A swivel caster has to be hung beside the tail of a rocking arm under a mobile robot. Your part joins the two.

Take the caster's swivel axis as datum. Its top plate is 50 x 50 mm with four 5.5 mm holes on a 38 mm square, and is screwed on from below. The arm is an aluminium bar 36 mm wide. Its centreline runs 49 mm inboard of the datum, and its flat underside lies above the caster's plate. The arm can be threaded to your pattern, and its height will be set to suit your part, up to 10 mm above the caster's plate.

Worst load: the robot leans on one side and pushes the wheel up with 600 N. The wheel trails, so this force can act 20 mm further outboard than the datum. Indoor floors, now and then wet from cleaning. We build 200 of these a year.

This is a short cantilever: 600 N acts up to 51 mm from the arm's edge, which makes 30.6 Nm. A flat plate is enough, so it is laser-cut from S235, tapped and zinc plated against wet floors.

At 52 mm wide and 6 mm thick, the section at the arm's edge has 52 x 6² / 6 = 312 mm³ and sees 98 MPa, well under the steel's yield of 235 MPa. The thickness also gives the caster's four M5 threads 1.2 diameters, so no nuts are needed above the plate.

The plate is 93 mm long and ends flush with the arm's inboard side. Four M6 screws go up into the arm, 32 mm apart along it and 18 mm across. When the caster pushes up, the inboard pair pulls with about 510 N each, which is little for an M6. Corners are rounded to 4 mm.

The part in CadQuery (millimetres):

```python
"""Caster shoe. Reaches out from a swing arm's tail to its caster.

The origin lies on the floor, on the caster's swivel axis and 72 mm below the shoe; y points outboard.
"""

import cadquery as cq

CLEAR = {2: 2.4, 2.5: 2.9, 3: 3.4, 4: 4.5, 5: 5.5, 6: 6.6, 8: 9}  # ISO 273 medium

CASTER_Y = 160
CASTER_H = 72
CASTER_HOLES = 19
CASTER_HALF = 26
SWING_Y = 111
SWING_W = 36
SHOE_T = 6

inboard = SWING_Y - CASTER_Y
length = CASTER_HALF - inboard + SWING_W / 2

result = (
    cq.Workplane("XY", origin=(0, CASTER_HALF - length / 2, CASTER_H))
    .rect(2 * CASTER_HALF, length)
    .extrude(SHOE_T)
    .edges("|Z")
    .fillet(4)
    .faces(">Z")
    .workplane(origin=(0, inboard, 0))
    .rarray(2 * 16, 2 * 9, 2, 2)
    .hole(CLEAR[6])
    # Threads at their major diameter
    .faces(">Z")
    .workplane(origin=(0, 0, 0))
    .rarray(2 * CASTER_HOLES, 2 * CASTER_HOLES, 2, 2)
    .hole(5)
)
```
